The drive box of a small floor vehicle is open below. This part closes it against dust and loose objects from the floor.

Datum: the floor, below the box's middle; x lengthwise.
- Box inside: 294 mm long, 170 mm wide; its lower edge is 16 mm above the floor, and nothing may hang below that.
- Two gearheads inside, with undersides 17.5 mm above the floor, reach x = ±138 and may shift outward 3 mm.
- Fixing: 4.5 mm holes in both end walls, 29 mm above the floor, 72 mm to each side. Screws enter from outside; there is no access for a nut.
- It must come off without disturbing motors or wiring.
- Load: light knocks only.
- Two per vehicle, 120 a year.

Between the box's lower edge and the gearheads there are 1.5 mm. That settles the sheet: 1.2 mm DC01 leaves 0.3 mm, and 2 mm would foul. A thin flat plate would have nowhere to take screws, so I turn up both ends by 22 mm, which also stiffens it across.

Each end has two holes for M4 clinch nuts, matching the box's holes. The nuts stand inward, and at x = 143 they stay 2 mm clear of a gearhead shifted to 141 mm. Four screws from outside release the cover downward.

It is 168 mm wide, with 1 mm of play at each side. Lengthwise it is 293 mm, with 0.5 mm of play at each end. At 294 mm, the same as the box, it would be too long: coating of about 0.08 mm on each of four faces takes 0.3 mm, and two folded parts can differ by some tenths more. The upturned ends flex at their tops but not at the folds, where the sheet between them props them apart, and screws can pull a short cover closed but not a long one. The 1 mm in all covers the coating and leaves 0.7 mm for the folding. The threads are masked during coating.

CAD program (CadQuery, mm):

```python
"""Bottom cover."""

import cadquery as cq

THIN = 1.2
STOUT = 3
CLINCH = {3: (4.2, 6.3, 1.5), 4: (5.4, 7.9, 2), 5: (6.4, 8.7, 2), 6: (8.7, 11, 4)}  # self-clinching nuts: hole, body, height
SIDES = (-1, 1)
CASE_L = 300
CASE_W = 176
CLEARANCE = 16
END_PLAY = 0.5  # at each end, for coating and folding tolerance
MOTOR_FACE = CASE_W / 2 - STOUT
SUMP_SCREWS = [(s * 72, 29) for s in SIDES]


def trough(length, width, height, z, radius):
    """A block standing on z, with its two long bottom edges along y rounded."""
    return (
        cq.Workplane("XY", origin=(0, 0, z))
        .box(length, width, height, centered=(True, True, False))
        .edges("|Y and <Z")
        .fillet(radius)
    )


half = CASE_L / 2 - STOUT - END_PLAY
width = 2 * (MOTOR_FACE - 1)
inside = trough(2 * (half - THIN), width, 22, CLEARANCE + THIN, THIN)
holes = cq.Workplane("YZ").pushPoints(SUMP_SCREWS).circle(CLINCH[4][0] / 2).extrude(CASE_L, both=True)
cover = trough(2 * half, width, 22, CLEARANCE, 2 * THIN).cut(inside).cut(holes)

result = cover
```
